On each squeeze of a stuffer gun's trigger, this plate has to grip a smooth 8 mm h9 steel rod and carry it forward, then slide back freely when it stands square. Two lie face to face in each gun and share 1,000 N. A 5 mm pin pushes the foot from behind, 24 mm below the rod's axis, and the tilt should use up no more than 1 mm of the pin's 7.85 mm travel. The grip must hold on a greasy rod, down to a friction coefficient of 0.1. Measured from the rod's axis, the frame and covers leave room from 12.5 mm above to 27.5 mm below and 16 mm to each side, or 9 mm above a height of 8 mm, but lower than 17 mm below the axis the plate passes between trigger cheeks 16.4 mm apart. Yearly need: 100,000.

Grip and free return pull against each other in the hole. At 8.06 mm it is 0.06 mm over the rod, and a 4 mm plate then bites after 0.85 degrees of tilt. On a full 8 mm rod this uses 0.51 mm of the pin's travel. The biting edges lie at most 4.2 mm apart, so the plate locks from a friction coefficient of 4.2 / (2 × 24) = 0.09. A thicker plate would need more friction.

The thinnest rods set how wide the hole may be. h9 lets the rod go down to 7.964 mm; in an 8.1 mm hole the plate would then tilt 1.9 degrees and use 1.13 mm of the travel, 0.13 mm over the limit. So the hole is reamed to 8.06 mm and must measure 8.05 to 8.08 mm once hardened. At 8.08 mm the thinnest rod costs 0.97 mm, and at 8.05 mm the thickest still has 0.05 mm of play.

Half the load, 500 N at 24 mm, gives 12 N·m. On the 19.9 × 4 mm left beside the hole that is about 230 MPa, with higher peaks at the edges. I use 420 stainless, stamped, the hole drilled and reamed to size, then hardened to 50 HRC so the edges keep their bite.

The plate is 28 mm wide round the rod and narrows to a 15 mm foot between the cheeks. It reaches 10 mm above the axis and 26 mm below.

CAD program (FreeCAD, mm):

```python
"""Drive plate."""

import FreeCAD as App
import Part
from FreeCAD import Vector

DRIVE_T = 4
DRIVE_TOP = 10
DRIVE_HOLE = 8.06    # reamed; 8.05 to 8.08 once hardened
DRIVE_HALF = [(7.5, -26, 2), (7.5, -15.5, 4), (14, -6.5, 6), (14, 3.5, 6), (6, DRIVE_TOP, 6)]
DRIVE_OUTLINE = DRIVE_HALF + [(-x, y, radius) for x, y, radius in DRIVE_HALF[::-1]]

points = [Vector(x, y, 0) for x, y, radius in DRIVE_OUTLINE]
outline = Part.makePolygon(points + points[:1])
plate = Part.Face(outline).extrude(Vector(0, 0, DRIVE_T))
for x, y, radius in DRIVE_OUTLINE:
    corner = Vector(x, y, DRIVE_T / 2)
    edge = min(plate.Edges, key=lambda e: e.CenterOfMass.distanceToPoint(corner))
    plate = plate.makeFillet(radius, [edge])

result = plate.cut(Part.makeCylinder(DRIVE_HOLE / 2, DRIVE_T))
Part.show(result)
```
